Please design the floor and rear side of a fixed drip tray under a water-carrying door hinge; a separate wall will close the other sides. Measure from the hinge axis, x right, y toward the rack, and heights down from the hinge arm's underside.

The tray must catch water from a 16 mm spout that circles the axis at 57 mm radius, from (−48, 31) through 100 degrees. It must also lie under a foot 52 mm wide that runs from the axis to (61, 32). The arm offers M5 threads at (−13, 79) and (77, 79). The floor of the room is 46 mm down, the rack's side at x = 97. A hose nipple with a 16 mm spigot leaves toward the rack at x = 32, 21 mm down. A leak probe, 30 × 14 mm, sticks to the tray's bottom. It is always damp. We build 500 a year.

Constant damp and welded joints call for stainless 304, and 1.5 mm is enough for a tray that holds little water. One laser-cut blank gives floor, back wall and flange with two bends at 1.5 mm inside radius, so the rear edge, where the hose pulls, has no seam along the floor.

The floor covers x from −72 to 96 and starts at y = −66. The spout's edge reaches x = −65 and y = −61, so it stays inside at every door angle. One front corner is cut off.

The tray is 33 mm deep, which leaves 13 mm above the room's floor. The flange turns back under the arm and takes two M5 screws in 6.6 mm holes. The nipple's hole is 16.2 mm, centred 12 mm above the tray's underside. Its edge is only 0.9 mm above the bend, and bending would pull it out of round, so the blank gets an 8 mm pilot hole there, which is opened to size after bending. A level outlet needs metal below it, so a few millimetres of water stay in the tray, and the probe must allow for that.

The part in FreeCAD (millimetres):

```python
"""Sump. Floor, back wall and flange.

The hinge axis stands at x = 303, y = 27. Heights count up from the tray's underside; the arm's underside is at z = 33.
"""

import math

import FreeCAD as App
import Part
from FreeCAD import Vector

WIDTH = 800
SHEET = 1.5
M6_CLEAR = 6.6
AXIS_X = 303
SUMP_OUTLINE = [(232, 92), (232, -38), (342, -38), (398, 8), (398, 92)]
SUMP_DEPTH = 33
SUMP_FLANGE = 26
SUMP_SCREWS = [(x, 106) for x in (290, 380)]
NIPPLE_AT = (335, 12)
NIPPLE_HOLE = 16.2


def pierce(body, normal, diameter, points, depth):
    """Round holes from a plane into the body."""
    return body.cut([Part.makeCylinder(diameter / 2, 2 * depth, p - normal * depth, normal) for p in points])


def bend(centre, radius, side_y, side_z):
    """Quarter arc in the YZ plane, on the given side (1 or -1) of its centre in y and z."""
    middle = Vector(0, side_y, side_z) * (radius / math.sqrt(2))
    return Part.Arc(
        centre + Vector(0, side_y * radius, 0),
        centre + middle,
        centre + Vector(0, 0, side_z * radius),
    ).toShape()


def line(start, end):
    """Straight edge in the YZ plane."""
    return Part.LineSegment(Vector(0, *start), Vector(0, *end)).toShape()


back, z = SUMP_OUTLINE[0][1] + SHEET / 2, SHEET / 2

outline = Part.Face(Part.makePolygon([Vector(x, y, 0) for x, y in SUMP_OUTLINE + SUMP_OUTLINE[:1]]))
floor = outline.makeOffset2D(SHEET, join=2).extrude(Vector(0, 0, SHEET))
floor = floor.cut(Part.makeBox(WIDTH, 20, SHEET, Vector(AXIS_X - WIDTH / 2, back - 10, 0)))

# Section of the bent sheet: inner bend radius SHEET, outer 2 * SHEET
lower = Vector(0, back + z - 2 * SHEET, 2 * SHEET)
upper = Vector(0, back - z + 2 * SHEET, SUMP_DEPTH - 2 * SHEET)
section = Part.Wire([
    line((back - 10, 0), (lower.y, 0)),
    bend(lower, 2 * SHEET, 1, -1),
    line((back + z, lower.z), (back + z, upper.z)),
    bend(upper, SHEET, -1, 1),
    line((upper.y, SUMP_DEPTH - SHEET), (back + SUMP_FLANGE, SUMP_DEPTH - SHEET)),
    line((back + SUMP_FLANGE, SUMP_DEPTH - SHEET), (back + SUMP_FLANGE, SUMP_DEPTH)),
    line((back + SUMP_FLANGE, SUMP_DEPTH), (upper.y, SUMP_DEPTH)),
    bend(upper, 2 * SHEET, -1, 1),
    line((back - z, upper.z), (back - z, lower.z)),
    bend(lower, SHEET, 1, -1),
    line((lower.y, SHEET), (back - 10, SHEET)),
    line((back - 10, SHEET), (back - 10, 0)),
])
wall = Part.Face(section).extrude(Vector(SUMP_OUTLINE[-1][0] - SUMP_OUTLINE[0][0] + 2 * SHEET, 0, 0))
wall.translate(Vector(SUMP_OUTLINE[0][0] - SHEET, 0, 0))

sump = floor.fuse(wall).removeSplitter()
sump = pierce(sump, Vector(0, 1, 0), NIPPLE_HOLE, [Vector(NIPPLE_AT[0], back, NIPPLE_AT[1])], SHEET)
sump = pierce(sump, Vector(0, 0, 1), M6_CLEAR, [Vector(x, y, SUMP_DEPTH) for x, y in SUMP_SCREWS], 2 * SHEET)

result = sump
Part.show(result)
```
